- Output wheel and shaft of a sail winch servo, in one piece. Datum: the wheel's lower face, z 0, mm.
- Pinion 11.1 away: 10 teeth, module 0.6, 25 degrees, shift +0.2, z 0 to 5.8. Ratio 2.7:1. Above z 5.8 a wheel comes within 3.76 of this axis.
- Two bearings, 6 x 10 x 2.5. Lower, z 0 to 2.5: inner ring (7.2 outside) on a fixed spigot, outer ring (7.3 inside) turns. Upper, z 10.6 to 13.1: outer ring in the roof, inner ring turns.
- Roof hole 6.3, up to z 14.4.
- Drum: 25-tooth spline, 5.9 across, z 14.4 to 18.2, with a 2.6 self-tapping screw.
- Sensor spindle from below: 3.3 across, flats 2.3 apart, z 2.7 to 5.6; ribs on its flats measure 2.48.
- Stall: 0.75 N m, and 60 N sideways at z 18.2.
- Lifts out by hand. Damp air. 20,000 a year.

At stall the teeth carry 0.75 N m / 8.1 mm = 93 N. I estimate about 90 MPa at their roots, to be tested, so the gear is moulded in PBT-GF30, which breaks at about 130. The 27 teeth are 5.4 mm wide.

The rings that turn are a light push: a 9.99 mm seat below and a 6.01 journal above. A relief above the lower bearing and a hub of at most 7 mm let each shoulder touch only the turning ring.

The spline's foot is the weak section of the shaft. With a 5.4 mm root and a 2.1 hole, 228 N mm of bending and 750 of torque give about 45 MPa. The screw hole is 5 mm deep and ends just above the upper bearing, so the screw can't spread the journal.

The keyed socket is 3.4 mm with flats 2.4 apart, so the spindle's ribs are squeezed by 0.08. A cone leads the key in. From there a 2 mm core runs up the hub and evens out the wall.

CAD program (FreeCAD, mm):

```python
"""Output gear."""

import math
import FreeCAD as App
import Part
from FreeCAD import Vector

RIB_DRAFT = 1
INSIDE_R = 0.3  # where walls meet floors
LEAD_IN = 0.3  # chamfer at seats and bores
OUTPUT_MESH = (0.6, 10, 27, 0.2, 25, 0.08)
DECK_Z = 25.1
END_PLAY = 0.2  # of each gear along its axis
GEAR_GAP = 2 * END_PLAY  # between wheels that pass over each other
FIRST_WHEEL_H = 1.2
SECOND_WHEEL_H = 2.4
OUTPUT_WHEEL_H = 5.4
FIRST_Z = DECK_Z + 0.3
SECOND_Z = FIRST_Z + FIRST_WHEEL_H + GEAR_GAP
THIRD_Z = SECOND_Z + SECOND_WHEEL_H + GEAR_GAP
BEARING_BORE, BEARING_D, BEARING_W = 6, 10, 2.5
HUB_D, RELIEF_D, RELIEF_H = 7, 8.8, 0.2  # each shoulder bears on one ring only
LOWER_BEARING_Z, UPPER_BEARING_Z = THIRD_Z, 40.4
BEARING_PRESS = 0.01
SEAT_D, JOURNAL_D = BEARING_D - BEARING_PRESS, BEARING_BORE + BEARING_PRESS
OUTPUT_TOP = 48
SPLINE_D, SPLINE_ROOT_D, SPLINE_TEETH, SPLINE_L, SPLINE_LAND, SPLINE_CHAMFER = 5.9, 5.4, 25, 3.8, 0.2, 0.2
DRUM_SCREW_PILOT, DRUM_SCREW_DEPTH = 2.1, 5  # for the drum's 2.6 screw, which ends above the bearing
OUTPUT_CORE_D, OUTPUT_CORE_TOP = 2, 41.8  # hub and journal are cored from below
OUTPUT_POCKET_D, OUTPUT_POCKET_H = 11.4, 0.7
SPINDLE_TOP = 35.4
KEY_D = 3.3
SPINDLE_FLATS = 2.3
KEY_PLAY = 0.1


def up(z):
    return Vector(0, 0, z)


def toothed(module, teeth, shift, pressure_angle, thinning=0.0, turn=0.0):
    """Involute spur teeth, 2.25 modules deep, with fully rounded roots and the middle of one tooth at the angle turn."""
    alpha, pitch_r, step = math.radians(pressure_angle), module * teeth / 2, 2 * math.pi / teeth
    base_r, tip_r, root_r = pitch_r * math.cos(alpha), pitch_r + module * (1 + shift), pitch_r - module * (1.25 - shift)

    def roll(r):
        return math.acos(min(base_r / r, 1))

    def half_angle(r):
        pitch_half = (math.pi / 2 + 2 * shift * math.tan(alpha) - thinning / module) / teeth
        return pitch_half + math.tan(alpha) - alpha - math.tan(roll(r)) + roll(r)

    def bottom(r):
        """How far down an arc reaches that touches both flanks of a gap at r."""
        gap = step / 2 - half_angle(r)
        return r * (math.cos(roll(r)) - math.sin(gap)) / math.cos(gap + roll(r))

    def at(r, angle):
        return Vector(r * math.cos(angle), r * math.sin(angle), 0)

    def spline(points):
        curve = Part.BSplineCurve()
        curve.interpolate(points)
        return curve.toShape()

    foot_r = min((root_r + module * k / 200 for k in range(1, 150)), key=lambda r: abs(bottom(r) - root_r))
    radii, foot = [foot_r + (tip_r - foot_r) * f for f in (0, 0.1, 0.2, 0.4, 0.7, 1)], half_angle(foot_r)
    tip = half_angle(tip_r)
    edges = []
    for k in range(teeth):
        mid = math.radians(turn) + k * step
        edges += [
            spline([at(r, mid - half_angle(r)) for r in radii]),
            Part.Arc(at(tip_r, mid - tip), at(tip_r, mid), at(tip_r, mid + tip)).toShape(),
            spline([at(r, mid + half_angle(r)) for r in reversed(radii)]),
            Part.Arc(at(foot_r, mid + foot), at(root_r, mid + step / 2), at(foot_r, mid + step - foot)).toShape(),
        ]
    return Part.Face(Part.Wire(edges))


def wheel(mesh):
    """A wheel of an even count is turned half a pitch, so that a gap faces its pinion's tooth."""
    return toothed(mesh[0], mesh[2], -mesh[3], mesh[4], mesh[5], 0 if mesh[2] % 2 else 180 / mesh[2])


def rings(part, z, radius):
    """The whole circles of that radius at that height."""
    circles = [e for e in part.Edges if isinstance(e.Curve, Part.Circle) and e.isClosed()]
    return [e for e in circles if abs(e.Curve.Center.z - z) < 0.01 and abs(e.Curve.Radius - radius) < 0.01]


top, shoulder = OUTPUT_TOP - LOWER_BEARING_Z, UPPER_BEARING_Z - LOWER_BEARING_Z
web, spline_foot, socket_z = OUTPUT_WHEEL_H - OUTPUT_POCKET_H, top - SPLINE_L, BEARING_W + RELIEF_H

# Wheel, hub and upper journal
gear = wheel(OUTPUT_MESH).extrude(up(OUTPUT_WHEEL_H))
gear = gear.cut(Part.makeCylinder(OUTPUT_POCKET_D / 2, OUTPUT_POCKET_H, up(web)))
hub_h = shoulder - web
hub_top_r = HUB_D / 2 - hub_h * math.tan(math.radians(RIB_DRAFT))
gear = gear.fuse(Part.makeCone(HUB_D / 2, hub_top_r, hub_h, up(web))).removeSplitter()
gear = gear.makeFillet(INSIDE_R, rings(gear, web, OUTPUT_POCKET_D / 2) + rings(gear, web, HUB_D / 2))
gear = gear.fuse(Part.makeCylinder(JOURNAL_D / 2, BEARING_W, up(shoulder)))
gear = gear.fuse(
    Part.makeCone(JOURNAL_D / 2, SPLINE_D / 2, spline_foot - shoulder - BEARING_W, up(shoulder + BEARING_W))
)

# Spline
land = math.degrees(SPLINE_LAND / SPLINE_D)
step = 360 / SPLINE_TEETH
tooth = ((SPLINE_D, -land), (SPLINE_D, land), (SPLINE_ROOT_D, step / 2 - land / 2), (SPLINE_ROOT_D, step / 2 + land / 2))
points = []
for k in range(SPLINE_TEETH):
    for d, a in tooth:
        angle = math.radians(k * step + a)
        points.append(Vector(d / 2 * math.cos(angle), d / 2 * math.sin(angle), spline_foot))
spline = Part.Face(Part.makePolygon(points + points[:1])).extrude(up(SPLINE_L))
gear = gear.fuse(spline).removeSplitter()
inner, outer = SPLINE_D / 2 - SPLINE_CHAMFER, SPLINE_D / 2 + SPLINE_CHAMFER
corners = [Vector(inner, 0, top), Vector(outer, 0, top - 2 * SPLINE_CHAMFER), Vector(outer, 0, top)]
profile = Part.Face(Part.makePolygon(corners + corners[:1]))
gear = gear.cut(profile.revolve(Vector(0, 0, 0), Vector(0, 0, 1), 360))
gear = gear.cut(Part.makeCylinder(DRUM_SCREW_PILOT / 2, DRUM_SCREW_DEPTH, up(top - DRUM_SCREW_DEPTH)))

# Seat of the lower bearing and keyed socket
gear = gear.cut(Part.makeCylinder(SEAT_D / 2, BEARING_W))
gear = gear.cut(Part.makeCylinder(RELIEF_D / 2, socket_z))
socket_d, across = KEY_D + KEY_PLAY, SPINDLE_FLATS + KEY_PLAY
socket_top = SPINDLE_TOP + END_PLAY - LOWER_BEARING_Z
flats = Part.makeBox(socket_d + 1, across, socket_top, Vector(-(socket_d + 1) / 2, -across / 2, 0))
gear = gear.cut(Part.makeCylinder(socket_d / 2, socket_top).common(flats))
gear = gear.cut(Part.makeCylinder(OUTPUT_CORE_D / 2, OUTPUT_CORE_TOP - LOWER_BEARING_Z))
lead_r = socket_d / 2 + LEAD_IN
gear = gear.cut(Part.makeCone(lead_r, lead_r - 3 * LEAD_IN, 3 * LEAD_IN, up(socket_z)))  # leads the key in
gear = gear.removeSplitter()
gear = gear.makeChamfer(LEAD_IN, rings(gear, 0, SEAT_D / 2) + rings(gear, top, DRUM_SCREW_PILOT / 2))

result = gear
Part.show(result)
```
